Under a delta robot's moving platform a spindle turns the suction gripper. One housing must hold its bearings and pass vacuum from three fixed hoses into it. Depths count down from the platform's underside.

- Platform: 36 mm bore; six M4 screws on a 49 mm circle, the first at 30°, reach 9.5 mm below the underside.
- In that bore turns a cardan joint's hub, 28 mm across, keyed and clamped on the spindle's upper end. It reaches down to the underside.
- Spindle: hardened 15 mm journal down to depth 23, with an air hole across it at depth 12.
- Two bearings, 35 mm outside, fill depths 34 to 54. A nut, 28 mm across and 8.6 high, sits on top of them.
- A cap below clamps the outer rings. Its 35 mm spigot, 2.5 mm long, starts at depth 54, and three M4 screws hold it on a 49 mm circle, the first at 60°.
- Hose fittings: G1/8, 6 mm of thread, at 0°, 120° and 240°.
- A 150 N push on the gripper makes 45 N m at the platform.
- Spindle, nut and bearings must come out downward together.
- As light as is sensible; 100 a year.

Bearings and air passage must be true to one spindle, so both go into one turned piece of 6061, anodised. Bearing seat and lower seal seat are bored in one chucking.

The air enters a gallery, 20 mm across and 12 high, centred on the spindle's cross hole. A 24 mm seat above and below it takes a shaft seal 15 x 24 x 5. Below the lower seal the bore opens to 30 mm for the nut, then to 35 for the bearings. Because it only widens downward from there, the nut and bearings draw out with the spindle.

The upper flange is 60 mm across and 24 high. Three flats, 28 mm from the axis, give the fittings a square face and 9 mm of thread. Six M4 threads, 11 mm deep, hold it to the platform; 45 N m loads the worst screw with 4 × 45/(6 × 0.049) = 610 N. A 2 mm spigot centres it; bored to 30 mm, it clears the cardan's hub by 1 mm all round.

Round the bearings the outside is cut back to 43 mm, which leaves a 4 mm wall and saves mass. A 9 mm foot takes the cap's screws.

CAD program (CadQuery, mm):

```python
"""Swivel ring. Bearing housing and vacuum feed in one: three ports open into a gallery between two shaft seals.
With the cap unscrewed, and the cardan's hub and key off its upper end, the spindle draws out downward with its bearings on.
z counts upward from the platform's mid-plane, 10 mm above its underside."""

import math
import cadquery as cq

G18 = 9.73  # G1/8 to ISO 228
PITCH = {3: 0.5, 4: 0.7, 5: 0.8, 6: 1, 8: 1.25, 16: 2, G18: 0.907}
TAP_DRILL = {3: 2.5, 4: 3.3, 5: 4.2, 6: 5, 8: 6.8, 16: 14, G18: 8.8}
SLIP = 0.04  # play of a pilot, off the shaft
LEAD = 0.5  # lead-in chamfer
PLATFORM_T = 20
PLATFORM_HUB = 60
PLATFORM_BORE = 36
BEARING, LIP_D = (17, 35, 10), 30  # 7003, a pair back to back, preloaded by the nut
BEARING_Z = -64
SWIVEL_T, SWIVEL_PCD, SWIVEL_FLAT, SWIVEL_SPIGOT, SWIVEL_WAIST, SWIVEL_FOOT_T = 24, 49, 28, 2, 43, 9
PORT_Z, PORT_THREAD = -PLATFORM_T / 2 - SWIVEL_T / 2, 9
SEAL_D = 24
SEAL_T = 5
GALLERY_D = 20
GALLERY_W = 12


def circle_points(diameter, count, start=0.0):
    """The places of a bolt circle."""
    turns = [math.radians(start + 360 * k / count) for k in range(count)]
    return [(diameter / 2 * math.cos(t), diameter / 2 * math.sin(t)) for t in turns]


def half_section(points):
    """A turned outline through (diameter, z)."""
    return cq.Workplane("XZ").polyline([(d / 2, z) for d, z in points]).close()


def hole(body, points, z, diameter, depth):
    """Flat-ended holes down from height z."""
    top = cq.Workplane("XY", origin=(0, 0, z))
    return body.cut(top.pushPoints(points).circle(diameter / 2).extrude(-depth))


def tapped(body, points, z, size, depth):
    """Blind threads, drilled three pitches deeper."""
    body = hole(body, points, z, size, depth)
    return hole(body, points, z, TAP_DRILL[size], depth + 3 * PITCH[size])


SWIVEL_HOLES = circle_points(SWIVEL_PCD, 6, 30)
CAP_HOLES = circle_points(SWIVEL_PCD, 3, 60)
SWIVEL_THREAD = 11
NUT_Z = BEARING_Z + 2 * BEARING[2]
SWIVEL_FACE = -PLATFORM_T / 2
SWIVEL_TOP, SWIVEL_END = SWIVEL_FACE + SWIVEL_SPIGOT, BEARING_Z - SWIVEL_SPIGOT
WAIST_Z = (SWIVEL_FACE - SWIVEL_T, SWIVEL_END + SWIVEL_FOOT_T)
GALLERY_Z = (PORT_Z + GALLERY_W / 2, PORT_Z - GALLERY_W / 2)
SEAL_Z = (GALLERY_Z[0] + SEAL_T, GALLERY_Z[1] - SEAL_T)  # the seals' open faces
SWIVEL_OUTSIDE = [(PLATFORM_BORE - 1, SWIVEL_TOP), (PLATFORM_BORE - SLIP, SWIVEL_TOP - LEAD), (PLATFORM_BORE - SLIP, SWIVEL_FACE), (PLATFORM_HUB, SWIVEL_FACE),
                  (PLATFORM_HUB, WAIST_Z[0]), (SWIVEL_WAIST, WAIST_Z[0]), (SWIVEL_WAIST, WAIST_Z[1]), (PLATFORM_HUB, WAIST_Z[1]),
                  (PLATFORM_HUB, SWIVEL_END + LEAD), (PLATFORM_HUB - 1, SWIVEL_END)]
SWIVEL_UPPER_BORE = [(LIP_D, SWIVEL_TOP), (LIP_D, SEAL_Z[0]), (SEAL_D + 1, SEAL_Z[0]), (SEAL_D, SEAL_Z[0] - LEAD), (SEAL_D, GALLERY_Z[0]), (GALLERY_D, GALLERY_Z[0])]
SWIVEL_LOWER_BORE = [(BEARING[1] + 1, SWIVEL_END), (BEARING[1], SWIVEL_END + LEAD), (BEARING[1], NUT_Z), (LIP_D, NUT_Z),
                     (LIP_D, SEAL_Z[1]), (SEAL_D + 1, SEAL_Z[1]), (SEAL_D, SEAL_Z[1] + LEAD), (SEAL_D, GALLERY_Z[1]), (GALLERY_D, GALLERY_Z[1])]

swivel = half_section(SWIVEL_OUTSIDE + SWIVEL_LOWER_BORE + SWIVEL_UPPER_BORE[::-1]).revolve(360, (0, 0, 0), (0, 1, 0))

flat = cq.Workplane("YZ", origin=(SWIVEL_FLAT, 0, PORT_Z))
port = (
    flat.rect(PLATFORM_HUB, SWIVEL_T).extrude(5)
    .union(flat.circle(G18 / 2).extrude(-PORT_THREAD))
    .union(flat.circle(TAP_DRILL[G18] / 2).extrude(-(SWIVEL_FLAT - 5)))
)
for angle in (0, 120, 240):
    swivel = swivel.cut(port.rotate((0, 0, 0), (0, 0, 1), angle))

swivel = tapped(swivel, SWIVEL_HOLES, SWIVEL_FACE, 4, SWIVEL_THREAD)
swivel = hole(swivel, CAP_HOLES, WAIST_Z[1], 4, SWIVEL_FOOT_T)

result = swivel
```
